A vertical reducer shaft drives an axle through this pinion, which meshes at 90° with a 23-tooth straight bevel gear of module 6, 18 mm face and 22.5° pressure angle, at 18:23. Heights are above the axle's centre line. The shaft is 32 mm with a 10 × 8 × 45 key standing 3 mm proud, and its shoulder, with a 0.5 mm shim, is at 127.5 mm. A ball bearing, 45 × 75 × 23, sits from 98 to 121 mm. An M12 countersunk screw pulls the pinion up through a washer 46 mm across and 10 mm thick, bearing at 72 mm; the differential turns below, within 50 mm of the axle. Normal torque is 141 N·m, and an emergency stop brings 576 N·m. It runs in oil; 200 are needed a year, from a shop whose only gear-cutting machine is a hobber.

An emergency stop puts 576 / 0.0485 = 11.9 kN on the teeth at mid-face. Tooth bending is then about 11,900 / (18 × 5.38 × 0.33) = 370 MPa, which calls for case-hardened 16MnCr5. A hobber cannot cut bevels, so the blank is turned and its 18 straight gaps are milled one by one.

The lower face is at 60 mm, clear of the differential, with a 48 mm recess that hides the washer. Above the teeth a 54 mm hub ends in a shoulder at 98 mm for the bearing, whose seat is ground to 45.02 mm for a press fit.

The keyway runs right through, so it can be broached. It leaves only 2.6 mm of steel at its corners under the bearing seat. In a stop the key's side sees 36,000 / (3 × 35) = 343 MPa if the clamped end face gives no help. Both places are to be tested.

The part in build123d (millimetres):

```python
"""Bevel pinion."""

import math
from build123d import *

TIGHT = 0.02
LEAD = 0.5  # lead-in chamfer
NECK_TOP = 106
CARRIER_T = 27
PINION_BEARING = (45, 75, 23)
PINION_BEARING_Z = 98
PINION_SHIM = (32.1, 45, 0.5)  # DIN 988, stacked 0.1 to 1 for the bevel pair's contact pattern
BEVEL_M, BEVEL_TEETH, CROWN_TEETH, BEVEL_FACE, BEVEL_ANGLE, BEVEL_BACKLASH = 6, 18, 23, 18, 22.5, 0.12
BEVEL_FRONT = 60
BEVEL_BACK = 77
BEVEL_RECESS = 72
BEVEL_HUB_D = 54
DRIVE_BOX = dict(d=115, length=72, pilot=80, pcd=100, shaft=32, key=(10, 8, 45))  # 115 frame, tapped face
REDUCER_SHOULDER = 5
WASHER_D = 46
VIA = "via"


def outline(corners, plane=Plane.XY):
    """A face through corners (u, v). A third number chamfers the corner, or rounds it if negative; (VIA, u, v) bends a side into an arc."""
    spots = [Vector(*c[1:3]) if c[0] == VIA else Vector(*c[:2]) for c in corners]
    path = []
    for k, corner in enumerate(corners):
        here = spots[k]
        if corner[0] == VIA or len(corner) == 2:
            path.append((here, corner[0] == VIA))
            continue
        back, on = (spots[k - 1] - here).normalized(), (spots[(k + 1) % len(spots)] - here).normalized()
        half, size = math.acos(back.dot(on)) / 2, abs(corner[2])
        leg = size if corner[2] > 0 else size / math.tan(half)
        crest = [] if corner[2] > 0 else [(here + (back + on).normalized() * (size / math.sin(half) - size), True)]
        path += [(here + back * leg, False), *crest, (here + on * leg, False)]
    edges = []
    for k, (start, bent) in enumerate(path):
        (second, arc), (third, _) = path[(k + 1) % len(path)], path[(k + 2) % len(path)]
        if not bent and (second - start).length > 1e-6:
            edges.append(Edge.make_three_point_arc(start, second, third) if arc else Edge.make_line(start, second))
    return plane * Face(Wire(edges))


def profile(*corners):
    """The half section of a round piece: corners (radius, z)."""
    return outline(corners, Plane.XZ)


def involute(module, teeth, angle, backlash, radius):
    """Half the angle, in radians, that a tooth takes up at a radius."""
    pitch_r, pressure = module * teeth / 2, math.radians(angle)
    roll = math.acos(min(1, pitch_r * math.cos(pressure) / radius))
    return (math.pi * module / 2 - backlash) / (2 * pitch_r) + math.tan(pressure) - pressure - math.tan(roll) + roll


class Bevel:
    """A straight bevel gear with its apex at the origin, its axis on +z and a tooth gap on +x."""

    def __init__(self, module, teeth, mate, face, angle, backlash):
        self.module, self.teeth, self.angle, self.backlash = module, teeth, angle, backlash
        self.cone = math.atan2(teeth, mate)
        self.distance = module * math.hypot(teeth, mate) / 2
        self.toe = 1 - face / self.distance
        self.addendum = 0.9 * module

    def heel(self, height):
        """Radius and z on the back cone, at a height above the pitch circle."""
        return (self.distance * math.sin(self.cone) + height * math.cos(self.cone), self.distance * math.cos(self.cone) - height * math.sin(self.cone))

    def rim(self, front, back):
        """The blank's corners from the front face over toe and heel to the back face."""
        tip_r, tip_z = self.heel(self.addendum)
        slope = 1 / math.tan(self.cone)
        toe_r, toe_z = tip_r * self.toe, tip_z * self.toe
        return [(toe_r - (front - toe_z) * slope, front), (toe_r, toe_z), (tip_r, tip_z), (tip_r - (back - tip_z) * slope, back)]

    def plane(self):
        """Square to the pitch line at the heel: x across the gap, y from root to tip."""
        r, z = self.heel(0)
        return Plane(origin=(r, 0, z), x_dir=(0, 1, 0), z_dir=(-r, 0, -z))

    def gap(self):
        """The section of a tooth gap in that plane: two involute flanks and a full round root."""
        virtual = self.teeth / math.cos(self.cone)
        pitch_r = self.module * virtual / 2
        lowest = max(-self.addendum, pitch_r * (math.cos(math.radians(self.angle)) - 1))
        flank = []
        for height in (lowest, 0, 1.15 * self.addendum):
            turn = (math.pi / virtual - involute(self.module, virtual, self.angle, self.backlash, pitch_r + height)) / math.cos(self.cone)
            r, z = self.heel(height)
            spot = Vector(r * math.cos(turn), r * math.sin(turn), z)
            seen = self.plane().to_local_coords(spot * (self.distance / spot.dot(self.plane().origin.normalized())))
            flank.append((seen.X, seen.Y))
        lean = Edge.make_three_point_arc(*flank).tangent_at(0)
        root = flank[0][1] - flank[0][0] * (1 - lean.X) / lean.Y
        (x0, y0), (x1, y1), (x2, y2) = flank
        return outline([(x0, y0), (VIA, x1, y1), (x2, y2), (0, y2 + self.module), (-x2, y2), (VIA, -x1, y1), (-x0, y0), (VIA, 0, root)])

    def cutter(self):
        wire = (self.plane() * self.gap()).outer_wire()
        return Solid.make_loft([wire.transform_geometry(Matrix([[f, 0, 0, 0], [0, f, 0, 0], [0, 0, f, 0]])) for f in (self.toe - 0.06, 1.1)], ruled=True)


BEVEL = Bevel(BEVEL_M, BEVEL_TEETH, CROWN_TEETH, BEVEL_FACE, BEVEL_ANGLE, BEVEL_BACKLASH)


def keyway_depth(shaft):
    """From the axis to the floor of a hub's keyway, DIN 6885."""
    return shaft / 2 + 3.3


def bevel_pinion_blank():
    seat, top = (PINION_BEARING[0] + TIGHT) / 2, NECK_TOP + CARRIER_T - REDUCER_SHOULDER - PINION_SHIM[2]
    recess, r, hub = WASHER_D / 2 + 1, DRIVE_BOX["shaft"] / 2, BEVEL_HUB_D / 2
    with BuildPart() as blank:
        revolve(profile((recess, BEVEL_FRONT, LEAD), *BEVEL.rim(BEVEL_FRONT, BEVEL_BACK), (hub, BEVEL_BACK, -2), (hub, PINION_BEARING_Z), (seat, PINION_BEARING_Z), (seat, top, 1),
                        (r, top, LEAD), (r, BEVEL_RECESS), (recess, BEVEL_RECESS)), Axis.Z)
    return blank.part


with BuildPart() as pinion:
    add(bevel_pinion_blank())
    with PolarLocations(0, BEVEL_TEETH):
        add(BEVEL.cutter(), mode=Mode.SUBTRACT)
    Box(keyway_depth(DRIVE_BOX["shaft"]), DRIVE_BOX["key"][0], NECK_TOP + CARRIER_T, align=(Align.MIN, Align.CENTER, Align.MIN), mode=Mode.SUBTRACT)

result = pinion.part
```
